A reception robot's lidar looks out through a slot in the front of its curved base shell. The slot's cut edge needs a clean, contrasting frame.

- Heights are above the floor. The slot runs from 122 to 149 mm, and round the front to about 53° on each side. Its ends are rounded by a vertical 63 mm cutter.
- The frame lies on the shell's outer surface, which is supplied as a surface file. The shell is of painted nylon (PA6), cut dry; in moist air it grows by up to 0.8%. That surface has two lobes, widest at about 78° from the front, with a hollow between them.
- The lidar's beam, 129 to 145 mm up, must stay free.
- Ultrasonic sensors begin 165 mm up, at 60° on each side; stay below them.
- It carries no load but is wiped and brushed by shoes and bags. Indoor use, 10 to 40 °C.
- 100 a year.

The frame is a thin band that has to follow a doubly curved shell, so I vacuum-form it in white thermoplastic polyurethane of about 90 Shore A, over a tool with the shell's own shape. One simple tool suits 100 a year.

The band is 2 mm thick and its back follows the surface with 0.03 mm for the bond, so it can be glued on with no visible fixings. It reaches 9 mm above and below the slot, from 113 to 158 mm, which stays under the ultrasonic sensors.

The sheet is soft because the shell moves. The band is about 600 mm long round the front, and the nylon under it grows by up to 0.8%, or 5 mm. ABS, the usual sheet for forming, hardly swells. Stretched that far, it would stand at about 18 MPa (0.008 x 2200 MPa), and its two strips of 9 x 2 mm would pull on the glued ends with some 600 N, until the frame cracked or came off. The polyurethane has a modulus under 100 MPa, and follows the shell with less than 30 N (0.008 x 100 MPa x 36 mm2). It is bonded with a flexible polyurethane adhesive, which gives with it.

Both ends are cut at 58.4° from the front. That is past the slot's ends but well short of the lobes' widest point at 78°, so the forming comes straight forward off the tool without an undercut.

So soft a sheet can tear under a router, so the opening is cut with a knife. The knife runs in a fine groove in the tool, on the line that the 63 mm cutter leaves round the slot in the shell. The two edges coincide, and nothing of the frame stands in the beam.

The part in CadQuery (millimetres):

```python
"""Slot border."""

import math
import cadquery as cq

BODY_ROWS = [(30, 240, -232, 242, 2, 0.16), (50, 263, -258, 257, 2, 0.165), (78, 278, -282, 269, 2, 0.165), (115, 275, -291, 270, 2, 0.16),
             (160, 250, -279, 257, 2, 0.145), (205, 214, -243, 229, 2, 0.12), (255, 175, -196, 189, 2, 0.075), (310, 142, -149, 147, 2, 0.035),
             (375, 125, -119, 119, 2.1, 0.01), (445, 117, -104, 104, 2.2, 0), (520, 120, -101, 104, 2.3, 0), (600, 131, -103, 110, 2.3, 0),
             (680, 149, -107, 120, 2.3, 0), (750, 157, -108, 126, 2.3, 0), (815, 146, -104, 115, 2.3, 0), (871, 123, -95, 89, 2.5, 0),
             (895, 111, -90, 76, 2.5, 0)]
GLUE = 0.03  # thickness of a bond, and the gap where a curved shell bears
SLOT_Z, SLOT_ANGLE, SLOT_END_D, BORDER_W, BORDER_T = (122, 149), 56, 63, 9, 2


class Skin:
    """A smooth surface about z through rows (z, half width, front y, back y, fullness, lobes), widest at y = mid before the lobes are added."""

    def __init__(self, rows, mid):
        self.rows, self.mid = rows, mid
        steps = [math.hypot(b[0] - a[0], max(abs(v - u) for u, v in zip(a[1:4], b[1:4]))) for a, b in zip(rows, rows[1:])]
        self.knots = [0]
        for step in steps:
            self.knots.append(self.knots[-1] + step)
        self.bends = [self.curvatures(column, steps) for column in zip(*rows)]

    @staticmethod
    def curvatures(values, h):
        """Second derivatives of the natural cubic spline through the values."""
        m = [0.0] * len(values)
        for _ in range(40):
            for i in range(1, len(h)):
                kink = (values[i + 1] - values[i]) / h[i] - (values[i] - values[i - 1]) / h[i - 1]
                m[i] = (6 * kink - h[i - 1] * m[i - 1] - h[i] * m[i + 1]) / (2 * (h[i - 1] + h[i]))
        return m

    def row(self, s):
        k = min(max(sum(knot <= s for knot in self.knots) - 1, 0), len(self.rows) - 2)
        h = self.knots[k + 1] - self.knots[k]
        t = (s - self.knots[k]) / h
        return [(1 - t) * a + t * b - t * (1 - t) * ((2 - t) * m[k] + (1 + t) * m[k + 1]) * h * h / 6
                for a, b, m in zip(self.rows[k], self.rows[k + 1], self.bends)]

    def outer(self, s, angle):
        z, half, front, back, full, lobes = self.row(s)
        across, ahead = math.sin(math.radians(angle)), math.cos(math.radians(angle))
        r = (abs(across) ** full + abs(ahead) ** full) ** (-1 / full)
        r *= 1 - lobes * math.cos(math.radians(3 * angle)) - lobes ** 2 * math.cos(math.radians(6 * angle))
        depth = front - self.mid if ahead > 0 else self.mid - back
        return half * r * across, self.mid + depth * r * ahead, z

    def inward(self, s, angle, inset):
        p = self.outer(s, angle)
        if not inset:
            return p
        u = [b - a for a, b in zip(self.outer(s, angle - 0.5), self.outer(s, angle + 0.5))]
        v = [b - a for a, b in zip(self.outer(s - 0.5, angle), self.outer(s + 0.5, angle))]
        n = (u[1] * v[2] - u[2] * v[1], u[2] * v[0] - u[0] * v[2], u[0] * v[1] - u[1] * v[0])
        return tuple(a - inset * b / math.hypot(*n) for a, b in zip(p, n))

    def run_to(self, z, angle=0, inset=0):
        low, high = -8, self.knots[-1] + 8
        for _ in range(22):
            s = (low + high) / 2
            low, high = (s, high) if self.inward(s, angle, inset)[2] < z else (low, s)
        return s

    def point(self, z, angle, inset=0):
        """The point at height z, at an angle from the front toward +x, inset under the surface."""
        return (*self.inward(self.run_to(z, angle, inset), angle, inset)[:2], z)

    def outline(self, z, inset=0):
        """The level section, all round."""
        points = [cq.Vector(*self.point(z, 180 + 10 * k, inset)) for k in range(36)]
        return cq.Wire.assembleEdges([cq.Edge.makeSpline(points, periodic=True, parameters=list(range(37)))])

    def solid(self, z0, z1, inset=0, step=22):
        s0, s1 = self.run_to(z0), self.run_to(z1)
        count = max(round((s1 - s0) / step), 3)
        levels = [z0, *(self.row(s0 + (s1 - s0) * k / count)[0] for k in range(1, count)), z1]
        return cq.Workplane(obj=cq.Solid.makeLoft([self.outline(z, inset) for z in levels]))


BODY = Skin(BODY_ROWS, 0)


def polar(radius, angle):
    return radius * math.cos(math.radians(angle)), radius * math.sin(math.radians(angle))


def both_sides(half):
    """An outline that is symmetric about its first coordinate, from its right half."""
    return [*half, *[(-p[0], *p[1:]) for p in half[::-1] if p[0]]]


def from_front(radius, angle):
    return polar(radius, angle - 90)


SLOT_END = BODY.point(SLOT_Z[1], SLOT_ANGLE * 0.915, -16)[:2]


def lidar_slot(body):
    (x, y), r = SLOT_END, SLOT_END_D / 2
    plane = cq.Workplane("XY", origin=(0, 0, SLOT_Z[0]))
    height = SLOT_Z[1] - SLOT_Z[0]
    opening = plane.polyline(both_sides([(x + 60, -330), (x, y), (x - r, y + r)])).close().extrude(height)
    ends = plane.pushPoints([(x, y), (-x, y)]).circle(r).extrude(height)
    return body.cut(opening).cut(ends)


BORDER_END = from_front(340, SLOT_ANGLE + 2.4)


def make_slot_border():
    """Of thermoplastic polyurethane, about 90 Shore A: it stretches with the nylon shell that it is bonded to"""
    low, high = SLOT_Z[0] - BORDER_W, SLOT_Z[1] + BORDER_W
    sector = (
        cq.Workplane("XY", origin=(0, 0, low))
        .polyline(both_sides([(0, 0), BORDER_END, (BORDER_END[0], -300)]))
        .close()
        .extrude(high - low)
    )
    border = (
        BODY.solid(low - 2, high + 2, -BORDER_T - GLUE, step=12)
        .cut(BODY.solid(low - 3, high + 3, -GLUE, step=12))
        .intersect(sector)
    )
    return lidar_slot(border)


result = make_slot_border()
```
